Each arm of a spot welding gun is held at its root by one of these, 2,400 a year, between two side plates 178 mm apart. The root wears an insulating sleeve 178 mm long, 44 mm wide and 104 mm high; measured forward from the sleeve's rear end and up from its middle, each side plate has M10 screws at 20 and 50 mm, heights −36 and 16, and 16 mm dowels at 35 mm, heights −52 and 34, while a 16 mm thick cap with six M10 screws at 90, 125 and 160 mm, 34 mm either side of the middle, presses the sleeve down from above. The electrode pushes the arm toward the cap with 4.2 kN, 643 mm ahead of the sleeve's rear end, and half as much again in peaks.

The arm acts as a lever in its seat: it lifts against the cap at the front with 4.2 × 643 / 178 = 15 kN and bears on the floor at the rear. So the seat is a channel as long as the sleeve, open at the top, milled from a block of 6061-T6.

The channel is 44 mm wide with a 14 mm floor. Its walls end 2 mm below the sleeve's top, so the cap squeezes the arm before it can touch the holder.

The first 72 mm are 178 mm wide and fill the space between the plates. Ahead of them the holder narrows to 92 mm, which leaves walls 24 mm thick with the cap's screws in their middle.

The dowels carry the arm's moment, about 14.7 kN each. They enter 21 mm, which gives 44 MPa on the aluminium. Their holes are finished together with the side plates. Small M6 threads in the flanks are spare.

CAD program (CadQuery, mm):

```python
"""Arm holder. Channel for an arm's root, whose middle lies on z = 0, with a wide tail that fits between the side plates. The sleeve's rear end lies on x = 690."""

import cadquery as cq

PITCH = {3: 0.5, 4: 0.7, 5: 0.8, 6: 1, 8: 1.25, 10: 1.5, 12: 1.75, 16: 2, 20: 2.5, 24: 3}
GUN_INSIDE = 68
GUN_PLATE_T = 19
SHIM_T = 2
ARM_ROOT = 100
ARM_W = 40
HOLDER_X = (690, 762, 868)
HOLDER_W = 92
LINER_T = 2
GRID_X = (680, 710, 740)
GUN_DOWEL, HOLDER_DOWELS = (16, 40), [(725, -52), (725, 34)]  # the dowels carry the arm's bending moment
HOLDER_SPARES = [(786, -56), (826, -56)]


def right(y): return cq.Workplane("XZ", origin=(0, y, 0))


def top(z): return cq.Workplane("XY", origin=(0, 0, z))


def holes(side, points, profile):
    """Cutters for round holes into a side, from corners (radius, height)."""
    cutter = cq.Workplane("XZ").polyline(profile).close().revolve(360, (0, 0, 0), (0, 1, 0)).val()
    return side.pushPoints(points).eachpoint(lambda loc: cutter.moved(loc), True)


def ream(side, points, d, depth):
    core = d - 0.15
    return holes(side, points, [(0, 0), (d / 2, 0), (d / 2, -depth), (core / 2, -depth), (core / 2, -depth - 0.5), (0, -depth - 0.5 - 0.3 * core)])


def tap(side, points, size, depth):
    """Tapped holes: the thread at its major diameter, and the tap drill two pitches deeper."""
    core, deep = round(size - PITCH[size], 1), depth + 2 * PITCH[size]
    return holes(side, points, [(0, 0), (size / 2, 0), (size / 2, -depth), (core / 2, -depth), (core / 2, -deep), (0, -deep - 0.3 * core)])


LEVER_Y = GUN_INSIDE + GUN_PLATE_T + SHIM_T
HOLDER_SCREWS = [(x, z) for x in GRID_X[1:] for z in (-36, 16)]
CAP_SCREWS = [(x, y) for x in (780, 815, 850) for y in (-34, 34)]

(tail, neck, nose), half, high = HOLDER_X, HOLDER_W / 2, ARM_ROOT / 2
plan = [(tail, -LEVER_Y), (neck, -LEVER_Y), (neck, -half), (nose, -half), (nose, half), (neck, half), (neck, LEVER_Y), (tail, LEVER_Y)]
inner_corners = cq.selectors.BoxSelector((neck - 1, -half - 1, -high - 16), (neck + 1, half + 1, high))

holder = (
    top(high).polyline(plan).close().extrude(-(ARM_ROOT + 16))
    .edges("|Z").edges(inner_corners).fillet(12)
    .edges("|Z and >X").fillet(4)
    .edges("|Z and (>Y or <Y)").fillet(2)
)

# the channel runs out at both ends
channel = (
    top(high).center((tail + nose) / 2, 0)
    .rect(nose - tail + 28, ARM_W + 2 * LINER_T)
    .extrude(-(ARM_ROOT + LINER_T))
)
holder = holder.cut(channel).cut(tap(top(high), CAP_SCREWS, 10, 26))

for cutters in (
    tap(right(-LEVER_Y), HOLDER_SCREWS, 10, 24),
    ream(right(-LEVER_Y), HOLDER_DOWELS, GUN_DOWEL[0], 22),
    tap(right(-half), HOLDER_SPARES, 6, 12),
):
    holder = holder.cut(cutters).cut(cutters.mirror("XZ", (0, 0, 0)))

result = holder
```
